A small servo motor hangs through a window in a robot's casting and drives a belt on the outside. This part holds the motor there and lets the fitter tension the belt.

Datum: the motor's axis and its mounting face.
- Motor: 42 mm square, with a round pilot of 23.98 that stands 2 high, and M3 threads at four corners on a 47 circle.
- Window: 45 wide, and in the direction of the belt's pull 49 long at one of the robot's three such motors and 47 at the other two.
- Casting: a flat pad round the window, level with the mounting face, 72 x 51 with 23 mm corners, and an M4 thread 28.5 to each side of the axis.
- A pulley flange, 32 across, turns 3.5 ahead of the mounting face, and the belt runs over the plate.
- Adjustment: 2 mm each way along the pull.
- Load: 60 N of belt pull and 0.9 N m at peak.
- 4,500 a year.

The motor has to slide, so the plate is screwed firmly to the motor and clamped to the casting through two slots. Each slot is 4.5 wide and gives 4 mm of travel along the belt's pull. At the end of its travel the motor still has 1.5 mm to the end of the 49 mm window, and 0.5 mm in the two of 47.

Thickness is set by the pulley: 3 mm leaves 0.5 under its flange. The belt passes over the corner screws, so these are countersunk M3 and lie flush. The middle hole is 24.2 across and fits over the motor's pilot.

The body is 44 mm square, smaller than the window, so the plate bears on two ears that reach 34.5 to each side. They taper from the body, which keeps the plate inside the pad. Only at the end of its travel in a 47 mm window does an edge of the body lie on the pad too, by 0.5 mm; the pad is flat there, so this does no harm.

S235 steel, laser cut and zinc plated, is cheap at this number, and it stands the pressure of the screw heads beside the slots. The countersinks are made in a jig.

The part in build123d (millimetres):

```python
"""Cheek motor plate."""

import math
from typing import NamedTuple
from build123d import *

def polar(r, angle, about=(0, 0)):
    return about[0] + r * math.cos(math.radians(angle)), about[1] + r * math.sin(math.radians(angle))


def circle_of(count, d, start=0):
    return [polar(d / 2, start + 360 * k / count) for k in range(count)]


def mirrored(spots):
    """The spots as they lie in a plane that faces the other way."""
    return [(-u, v) for u, v in spots]


def both(*spots):
    """The spots and their mirror images across the second axis."""
    return [(way * u, v) for u, v in spots for way in ((-1, 1) if u else (1,))]


ELBOW_OFFSET = 50
CLEAR = {2.5: 2.9, 3: 3.4, 4: 4.5, 5: 5.5, 8: 9}


class Bearing(NamedTuple):
    name: str
    bore: float
    d: float
    width: float


B6800 = Bearing("6800", 10, 19, 5)
B6902 = Bearing("6902", 15, 28, 7)


class Motor(NamedTuple):
    """A servo motor. Its mounting face is z = 0, its shaft points to +z and its sockets to +y."""

    name: str
    square: float
    corner: float
    circle: float
    screw: float
    count: int
    pilot: float
    bearing: Bearing
    stator: float
    stack: float
    gap: float
    core: float
    shaft: float
    key: float
    tail: float
    brake: float
    brake_length: float
    plate: float
    nose: float

    @property
    def length(self):
        return self.bearing.width + self.stack + 5

    @property
    def shield_end(self):
        return self.length + self.bearing.width + 1.5

    @property
    def brake_pilot(self):
        return self.bearing.d - 3

    @property
    def brake_end(self):
        return self.shield_end + self.brake_length

    @property
    def front_holes(self):
        return circle_of(4, self.circle, 45)

    @property
    def rear_holes(self):
        return circle_of(self.count, self.circle, 45)


LARGE = Motor("Large", 74, 10, 82, 4, 4, 40, B6902, stator=69, stack=30, gap=42, core=20, shaft=12, key=4, tail=10, brake=60, brake_length=18, plate=4, nose=3.5)
SMALL = Motor("Small", 42, 4, 47, 3, 2, 24, B6800, stator=38, stack=24, gap=22, core=12.5, shaft=8, key=2, tail=7, brake=38, brake_length=15, plate=3, nose=2)
LONG = SMALL._replace(name="Long", stack=34)  # the same motor with a longer stack


class Belting(NamedTuple):
    """An HTD tooth form, and the pulley sizes that go with it."""

    pitch: float
    sunk: float  # the outside diameter lies this far under the pitch line
    tooth: float  # the belt's
    groove: float  # a pulley's groove: the diameter of its bottom, its depth, the flare of its flanks and the radius of its tips
    depth: float
    flare: float
    tip: float
    width: float
    back: float
    flange: float
    face: float

    def outside(self, teeth):
        return teeth * self.pitch / math.pi - 2 * self.sunk

    def centres(self, length, teeth, other):
        free = length - self.pitch * (teeth + other) / 2
        return (free + math.sqrt(free**2 - 2 * (self.pitch * (teeth - other) / math.pi) ** 2)) / 4


HTD3 = Belting(3, 0.38, tooth=1.8, groove=1.9, depth=1.3, flare=8, tip=0.3, width=6, back=1.2, flange=1, face=6.5)
HTD5 = Belting(5, 0.57, tooth=3.05, groove=3.2, depth=2.2, flare=6, tip=0.5, width=9, back=1.7, flange=1.5, face=10)
BELTING = {SMALL: HTD3, LONG: HTD3, LARGE: HTD5}
MOTOR_TEETH = {SMALL: 30, LARGE: 32}
J1_TEETH, J3_TEETH, J4_TEETH, CHEEK_TEETH = 32, 40, 40, 36
BELTS = {"J1": (LARGE, 325, J1_TEETH), "J3": (SMALL, 342, J3_TEETH), "J4": (SMALL, 222, J4_TEETH), "J5": (SMALL, 285, CHEEK_TEETH), "J6": (SMALL, 369, MOTOR_TEETH[SMALL])}
CENTRES = {axis: BELTING[m].centres(length, teeth, MOTOR_TEETH[m]) for axis, (m, length, teeth) in BELTS.items()}
EAR = 28.5
SLOT_TRAVEL = 4
J1_EARS = both((35, 37))
J4_MOTOR_X = -28
J4_EARS = both((26, 54))
J4_LUG = (25.5, 8)
J4_PLATE_SCREWS = [*J4_EARS, J4_LUG]


def level(z, way=1):
    """The plane at z that faces up or down."""
    return Plane((0, 0, z), x_dir=(way, 0, 0), z_dir=(0, 0, way))


def spun(plane, angle):
    return Plane(plane.location * Rot(0, 0, angle))


def rounded(corners):
    """A polygon through (x, y) or (x, y, radius) corners."""
    with BuildSketch() as outline:
        Polygon(*[c[:2] for c in corners], align=None)
        for corner in corners:
            if len(corner) == 3 and corner[2]:
                fillet(outline.vertices().sort_by_distance((*corner[:2], 0))[0], corner[2])
    face = outline.sketch.face()
    return Sketch([face if face.normal_at().Z > 0 else -face])


def frame(u0, u1, v0, v1, r=0):
    return rounded([(u0, v0, r), (u1, v0, r), (u1, v1, r), (u0, v1, r)])


def turned(profile, plane=Plane.XY):
    """The solid of a (radius, height) profile about the plane's normal."""
    with BuildPart() as body:
        revolve(plane.location * Plane.XZ.location * rounded(profile), Axis(plane.origin, plane.z_dir))
    return body.part


class Cut(NamedTuple):
    """A machined feature, repeated at spots of a plane that faces the tool.

    The plane is the mouth of a hole (bore, drill, tap, ream, sink), and the floor of what is milled (face, pocket, rim, groove, lands)."""

    kind: str
    plane: Plane
    at: tuple
    d: float
    depth: float
    through: bool = False
    size: tuple = None
    outline: Sketch = None
    pitch: float = None
    turns: tuple = (0,)


CENTRE = ((0, 0),)


def countersunk(plane, at, screw, depth):
    """For ISO 10642 heads."""
    return Cut("sink", plane, at, CLEAR[screw], depth, True, size=(2.24 * screw,))


def pilot_hole(cut):
    """Diameter and full depth of the drill that goes before a tap or reamer."""
    return (round(cut.d - cut.pitch, 2), cut.depth + cut.size[0] * cut.pitch) if cut.kind == "tap" else (round(cut.d - 0.2, 1), cut.depth + 1)


def cutter(cut):
    """What the feature takes away, about the origin."""
    r, deep = cut.d / 2, cut.depth
    if cut.kind in ("face", "pocket", "rim", "groove", "lands"):
        with BuildPart() as room:
            with BuildSketch():
                if cut.kind in ("groove", "lands"):
                    add(cut.outline)
                elif cut.kind == "rim":
                    add(offset(cut.outline, cut.d, mode=Mode.PRIVATE))
                    add(cut.outline, mode=Mode.SUBTRACT)
                elif cut.size == (cut.d, cut.d):
                    Circle(r)
                else:
                    add(frame(-cut.size[0] / 2, cut.size[0] / 2, -cut.size[1] / 2, cut.size[1] / 2, r))
            extrude(amount=deep)
        return room.part
    mouth = cut.size[0] if cut.kind == "bore" else cut.size[0] / 2 - r if cut.kind == "sink" else 0
    wall = [(0, 0.5), (r + mouth, 0.5), (r + mouth, 0), (r, -mouth)] if mouth else [(0, 0.5), (r, 0.5)]
    if cut.through or cut.kind == "bore":
        return turned(wall + [(r, -deep - 0.5 * cut.through), (0, -deep - 0.5 * cut.through)])
    core, bottom = pilot_hole(cut)
    return turned(wall + [(r, -deep), (core / 2, -deep), (core / 2, -bottom), (0, -bottom - core / 2 * math.tan(math.radians(20)))])


def spots(plane, at=CENTRE):
    return [plane.location * Pos(*spot) for spot in at]


def machine(cuts):
    """Takes the features out of the part that is being built."""
    for cut in cuts:
        tool = cutter(cut).solid()
        add([place * tool for angle in cut.turns for place in spots(spun(cut.plane, angle), cut.at)], mode=Mode.SUBTRACT, clean=False)


J4_MOTOR = (J4_MOTOR_X, 0, ELBOW_OFFSET - CENTRES["J4"])


def flat_piece(outline, thickness, cuts=()):
    with BuildPart() as piece:
        extrude(outline, thickness)
        machine(cuts)
    return piece.part


J1_PLATE_EARS = [(x, CENTRES["J1"] - y) for x, y in J1_EARS]
J4_PLATE_EARS = mirrored([(y, z - J4_MOTOR[2]) for y, z in J4_PLATE_SCREWS])
J4_FORK = [(22, -22, 4), (22, 52, 3), (31, 56.5, 3), (31, 69, 4), (14, 69, 3), (14, 43, 12)]  # one half of another motor's plate
J4_WING = [J4_FORK[0], (22, -6, 3), (31, 0, 4), *J4_FORK[3:]]  # and its other half
PLATES = {  # motor, outline, slots and their screw; the belt pulls toward +y
    "J1": (LARGE, [(-38, -38, 10), (38, -38, 10), (38, 10, 8), (42, 20, 8), (42, 55, 6), (-42, 55, 6), (-42, 20, 8), (-38, 10, 8)], J1_PLATE_EARS, 5),
    "J4": (SMALL, J4_FORK + [(-u, v, r) for u, v, r in J4_WING[::-1]], J4_PLATE_EARS, 4),
    "cheek": (SMALL, [(-22, -22, 4), (22, -22, 4), (34.5, -8, 6), (34.5, 8, 6), (22, 22, 4), (-22, 22, 4), (-34.5, 8, 6), (-34.5, -8, 6)], both((EAR, 0)), 4),
}


def motor_plate_outline(which):
    motor, corners, ears, screw = PLATES[which]
    with BuildSketch() as plate:
        add(rounded(corners))
        Circle(motor.pilot / 2 + 0.1, mode=Mode.SUBTRACT)
        with Locations(*ears):
            SlotCenterToCenter(SLOT_TRAVEL, CLEAR[screw], rotation=90, mode=Mode.SUBTRACT)
    return plate.sketch


def motor_plate_cuts(which):
    motor = PLATES[which][0]
    return [countersunk(level(motor.plate), motor.front_holes, motor.screw, motor.plate)]


which = "cheek"

result = flat_piece(motor_plate_outline(which), PLATES[which][0].plate, motor_plate_cuts(which))
```
